Design the closure over the front battery of a powered wheelchair. It keeps the 23 kg battery down if the chair tips, and carries the front of a plastic cover.

Datum: middle of the battery box, at the inner face of its front wall, level with the rim.

- Box: 272 mm wide inside; the next wall is 172 mm behind the datum.
- Side walls: 4 mm steel with holes for M5 screws, 19 mm below the rim, at 29 and 144 mm.
- Cover: two M5 screws from above, 124 mm either side of the middle, at 94 mm.
- Battery: 260 mm wide, from 3 to 169 mm. Its raised middle, 120 mm wide, ends 12 mm below the rim; its full-width shoulders end 32 mm below.
- A soft pad will fill the gap over the battery.
- All screws go in from outside. Damp, some acid mist.
- 1,000 a year.

Screws come from the sides and from above, so the part needs a top and two side flanges: one sheet with two bends. Mild steel, 3 mm, is laser-cut, bent and powder coated.

It is 271 mm wide over the flanges, and 170 mm long, which leaves 1 mm at each end. The top is flush with the rim.

At the box's full 272 mm the lid would not go in: the powder coat alone adds about 0.2 mm, and the bends can add some 0.5 mm more. It therefore leaves 0.5 mm on each side, and the side screws draw the flanges out to the walls.

The flanges are 32 mm deep and stop level with the battery's shoulders. Their inner faces are 265 mm apart, 2.5 mm clear of the battery on each side.

A thread in 3 mm sheet would be short, and nobody can reach a loose nut inside. Six 6.4 mm holes therefore take pressed-in M5 nuts: two in each flange and two in the top. The side nuts sit above the battery's shoulders. The top ones, at 124 mm, still lie on flat sheet, since the bend begins at 129.5 mm. But their holes end less than 3 mm from it, and bending would pull them oval. These two are therefore laser-cut at 5 mm and drilled to 6.4 mm after bending, before their nuts are pressed in.

The model, in FreeCAD:

```python
"""Battery lid. x: across, y: to the rear, z: up; the brief's datum lies at (0, -24, 300)."""

import math
import FreeCAD as App
import Part
from FreeCAD import Vector

CLINCH_HOLE = 6.4  # for a self-clinching nut M5, where sheet is too thin for a thread
TUB_X = 140
TUB_T = 4
TUB_FRONT = -30
TUB_TOP = 300
TUB_INSIDE = TUB_X - TUB_T
BULKHEADS = (148, 298)  # front faces of the next two walls; the first one closes the battery's box
LID_T = 3
LID_GAP = 0.5  # on each side, for the powder coat and the bends; the side screws close it
FRONT_WALL_T = 6
LID_SCREWS = [(5, 281), (120, 281)]
LID_TOP_SCREWS = [(-124, 70), (124, 70)]
THROUGH = 1000


def strip(x, bottom, top, t, r, y):
    """The section at y of a sheet t thick, bent down at both sides at the inner radius r."""
    bend_x, bend_z = x - r - t, top - r - t

    def line(x1, z1, x2, z2):
        return Part.LineSegment(Vector(x1, y, z1), Vector(x2, y, z2)).toShape()

    def bend(side, radius):
        d = radius * math.sqrt(0.5)
        return Part.Arc(
            Vector(side * (bend_x + radius), y, bend_z),
            Vector(side * (bend_x + d), y, bend_z + d),
            Vector(side * bend_x, y, bend_z + radius),
        ).toShape()

    return Part.Face(Part.Wire([
        line(x, bottom, x, bend_z),
        bend(1, r + t),
        line(bend_x, top, -bend_x, top),
        bend(-1, r + t),
        line(-x, bend_z, -x, bottom),
        line(-x, bottom, t - x, bottom),
        line(t - x, bottom, t - x, bend_z),
        bend(-1, r),
        line(-bend_x, top - t, bend_x, top - t),
        bend(1, r),
        line(x - t, bend_z, x - t, bottom),
        line(x - t, bottom, x, bottom),
    ]))


def make_battery_lid():
    x = TUB_INSIDE - LID_GAP
    front = TUB_FRONT + FRONT_WALL_T + 1
    rear = BULKHEADS[0] - 1
    lid = strip(x, TUB_TOP - 32, TUB_TOP, LID_T, 3, front).extrude(Vector(0, rear - front, 0))
    holes = [Part.makeCylinder(CLINCH_HOLE / 2, 2 * THROUGH, Vector(-THROUGH, y, z), Vector(1, 0, 0)) for y, z in LID_SCREWS]
    holes += [Part.makeCylinder(CLINCH_HOLE / 2, THROUGH, Vector(hole_x, y, 0)) for hole_x, y in LID_TOP_SCREWS]
    for hole in holes:
        lid = lid.cut(hole)
    return lid


result = make_battery_lid()
Part.show(result)
```
